Two sealed batteries ride in the electrics box of a slope mower and must stay put when it leans 45 degrees any way and jolts. They stand end to end on the box's floor, together 302 mm long, 98 mm wide and 95 mm high, and differ by a few millimetres in length and height from maker to maker. From the middle of the block, the floor has M6 threads 170 mm to each end. The terminals stand 14 mm either side of the middle and 32 mm off the long centre line, 12 mm across. The box's lid leaves 110 mm above the floor. Jolts push the pair with 150 N in any direction. The holder must lift out upward for a battery change. 800 mowers are built each year.

One strap can hold both batteries if it grips all four sides. It runs lengthwise over the block, 30 mm wide, and so passes between the two rows of terminals. Its legs go down to feet with 6.6 mm holes on the M6 threads.

Four claws, one on each long side of each battery, fold down 27 mm from the top. They leave 1.5 mm in all across the width. Above the batteries and at each end I leave 7 mm for squeezed foam, which takes up what makers differ by. The top comes to 104 mm, under the lid.

A 150 N push sideways falls on two claws. At the claw's tip that is 75 N × 25 mm on a section of 20 mm³, or 94 MPa, which 2 mm DC01 bears. The blank is laser-cut flat, with the claws as cross arms, and folded without tooling of its own. Zinc plating is thin enough for the snug fit.

The part in CadQuery (millimetres):

```python
"""Battery strap. Its legs and four claws hold the batteries all round."""

import cadquery as cq

SHEET = 2
CLEAR = {4: 4.5, 5: 5.5, 6: 6.6, 8: 9, 10: 11}  # clearance holes, ISO 273
SIDES = (1, -1)  # left, right
BATTERY = (151, 98, 95)
STRAP_BOLT = 170

STRAP_W = 30
PAD_SQUEEZED = 7
BATTERY_PLAY = 1.5

# inner faces of the folded sheet, and the ends of the feet
side = BATTERY[0] + PAD_SQUEEZED
claw = (BATTERY[1] + BATTERY_PLAY) / 2
top = BATTERY[2] + PAD_SQUEEZED
foot = STRAP_BOLT + 11

# strap with legs and feet: inside bends first, then outside bends
strap = (
    cq.Workplane("XZ")
    .polyline([
        (-foot, 0), (-side, 0), (-side, top), (side, top), (side, 0), (foot, 0),
        (foot, SHEET), (side + SHEET, SHEET), (side + SHEET, top + SHEET),
        (-side - SHEET, top + SHEET), (-side - SHEET, SHEET), (-foot, SHEET),
    ])
    .close()
    .extrude(STRAP_W / 2, both=True)
    .edges("|Y")
    .filter(lambda e: abs(e.Center().x) < foot - 1 and SHEET / 2 < e.Center().z < top + SHEET / 2)
    .fillet(SHEET)
    .edges("|Y")
    .filter(lambda e: abs(e.Center().x) < foot - 1 and not SHEET / 2 < e.Center().z < top + SHEET / 2)
    .fillet(2 * SHEET)
)

# cross strip with a claw at each end
claws = (
    cq.Workplane("YZ")
    .polyline([
        (-claw, top + SHEET / 2 - 26), (-claw, top), (claw, top), (claw, top + SHEET / 2 - 26),
        (claw + SHEET, top + SHEET / 2 - 26), (claw + SHEET, top + SHEET),
        (-claw - SHEET, top + SHEET), (-claw - SHEET, top + SHEET / 2 - 26),
    ])
    .close()
    .extrude(STRAP_W / 2, both=True)
    .edges("|X and >>Z[-2]").fillet(SHEET)
    .edges("|X and >Z").fillet(2 * SHEET)
)
for k in SIDES:
    strap = strap.union(claws.translate((k * BATTERY[0] / 2, 0, 0)))

bolt_holes = (
    cq.Workplane("XY")
    .pushPoints([(k * STRAP_BOLT, 0) for k in SIDES])
    .circle(CLEAR[6] / 2)
    .extrude(SHEET)
)

result = strap.cut(bolt_holes)
```
